Stacks of wooden frames roll out of a machine on two long skids. Beams like this lie across under the skids.

- Datum: the inner end, x = 0.
- Two skids, 80 mm wide, rest on top at x = 113 and 1,228.
- Support: at x = 0 by a post's side and at x = 1,433 by a leg, both 70 mm square. The rearmost beam has legs at x = 53, 753 and 1,433 instead.
- The rearmost beam also carries a sheet guide for forklift forks, which ends at x = 1,733.
- Load: 1.5 kN from each skid, when a whole stack stands over one beam.
- One part for all places.
- 36 a year.

All places must share one part, so the longest need sets the length: the fork guide's far edge at 1,733 mm. On the other beams the last 265 mm simply stands past the leg.

S235 tube, 70 x 70 x 4 mm, matches the post and legs it is welded to. The worst bending is under the outer skid, 205 mm from the leg: 1.40 kN x 205 mm = 288 N·m, which is 14 MPa. The wall is there for welding more than for strength.

The work is two square saw cuts. There are no holes, because skids, legs and guide are all welded on, and that lets the same length serve with two supports or three. Both ends are broken 0.3 mm.

The model, in build123d:

```python
"""Cross beam."""

import math
from build123d import *

CAP_HEAD = {4: 7, 5: 8.5, 6: 10, 8: 13, 10: 16, 12: 18, 16: 24, 20: 30}
EDGE_BREAK = 0.3
BASE_TUBE = (70, 70, 4)
VENT_D = 6
CROSS_X = (947, 2680)
X = Vector(1, 0, 0)
Y = Vector(0, 1, 0)


def boss(d, starts, way, length, mode=Mode.ADD):
    add([Solid.make_cylinder(d / 2, length, Plane(Vector(start), z_dir=way)) for start in starts], mode=mode)


def drill(d, starts, way, depth):
    boss(d, starts, way, depth, Mode.SUBTRACT)


def rims(faces):
    """The edges of these faces' outlines and windows, without those of their screw holes."""
    return [edge for face in faces for wire in face.wires() if wire.length > math.pi * CAP_HEAD[20] for edge in wire.edges()]


section = BASE_TUBE
length = CROSS_X[1] - CROSS_X[0]
start = 0
end = 0
vent = False
free = (0, -1)

w, h, wall = section
with BuildPart() as part:
    with BuildSketch(Plane.YZ.offset(-w)):
        RectangleRounded(w, h, 2 * wall)
        RectangleRounded(w - 2 * wall, h - 2 * wall, wall, mode=Mode.SUBTRACT)
    extrude(amount=length + 2 * w)
    split(bisect_by=Plane((0, 0, 0), z_dir=X.rotate(Axis.Z, -start)), keep=Keep.TOP)
    split(bisect_by=Plane((length, 0, 0), z_dir=X.rotate(Axis.Z, -end)), keep=Keep.BOTTOM)
    if vent:
        drill(VENT_D, [(w, w / 2, 0)], -Y, 2 * wall)
    for k in free:
        chamfer(rims(part.faces().group_by(Axis.X)[k]), EDGE_BREAK)

result = part.part
```
